Two of these run down the wearer's back and link a crossbar at the shoulders to a bar at the waist. Distances are down the part from the middle of its top end, which is welded under the 25 mm square steel crossbar. It leans 4° toward the wearer as it descends.

A shoulder pad bolts to its front face with M6 bolts at 100 and 165 mm. The waist bar bolts to the same face with one M6 bolt, normally at 490 mm, and must move 50 mm up or down in steps of 25. Bolt heads face the wearer and nuts go behind. At worst the waist bar pulls forward with 270 N on each part. Keep it light. 40 a year.

With the waist bar at its lowest, 540 mm down, and no help counted from the soft shoulder pad, the moment at the upper pad bolt is 270 N × 440 mm = 119 N·m. A 25 × 1.2 mm square tube in S355 keeps a section modulus of about 600 mm³ there after drilling, so it bears about 200 MPa against 355. At the weld the moment is 270 N × 540 mm = 146 N·m, but the tube is undrilled there, with about 840 mm³, and bears about 170 MPa.

A thin tube would cave in under a tightened bolt. Each of the seven holes is therefore 6.6 mm through the front wall but 10.2 mm through the rear one. A 10 mm sleeve slips in from behind and rests on the inside of the front wall, so the nut clamps that wall alone.

Five holes from 440 to 540 mm give the waist bar its steps. The tube is sawn to 565 mm, which leaves 25 mm below the last hole, and its top is mitred at 4° for the lean.

CAD program (FreeCAD, mm):

```python
"""Back upright."""

import FreeCAD as App
import Part
from FreeCAD import Vector

TUBE = 25
ARM_TUBE = (TUBE, 1.2, 1.5)  # size, wall, r of EN 10305-5 precision tube: its tight corners let equal widths meet on their side walls
M6_CLEAR = 6.6
BACK_RAKE = 4
BACK_LENGTH = 565
BACK_BOLTS = (100, 165)  # down the back upright
WAIST_AT, WAIST_STEP, WAIST_STEPS = 490, 25, 2  # the belt's place down the back upright, and its steps up and down to suit the wearer's back
SPACER_HOLE = 10.2


ALONG_X = Vector(1, 0, 0)
WAIST_HOLES = [WAIST_AT + k * WAIST_STEP for k in range(-WAIST_STEPS, WAIST_STEPS + 1)]


def rounded_bar(size, r, bottom, height):
    """A square bar along z with rounded corners."""
    bar = Part.makeBox(size, size, height, Vector(-size / 2, -size / 2, bottom))
    return bar.makeFillet(r, [e for e in bar.Edges if e.BoundBox.ZLength > height / 2])


def square_tube(stock, length, start=0, end=0):
    """A length of square tube along z; start and end are the mitres of its cuts."""
    size, wall, r = stock
    height = length + 2 * size
    tube = rounded_bar(size, r, -size, height).cut(
        rounded_bar(size - 2 * wall, r - wall, -size, height)
    )
    below = Part.makeBox(4 * size, 4 * size, 2 * size, Vector(-2 * size, -2 * size, -2 * size))
    above = Part.makeBox(4 * size, 4 * size, 2 * size, Vector(-2 * size, -2 * size, length))
    below = below.rotated(Vector(0, 0, 0), Vector(0, 1, 0), -start)
    above = above.rotated(Vector(0, 0, length), Vector(0, 1, 0), -end)
    return tube.cut(below).cut(above)


upright = square_tube(ARM_TUBE, BACK_LENGTH, start=-BACK_RAKE)
for at in (*BACK_BOLTS, *WAIST_HOLES):
    upright = upright.cut(Part.makeCylinder(M6_CLEAR / 2, 2 * TUBE, Vector(-TUBE, 0, at), ALONG_X))
    upright = upright.cut(Part.makeCylinder(SPACER_HOLE / 2, TUBE, Vector(0, 0, at), ALONG_X))

result = upright
Part.show(result)
```
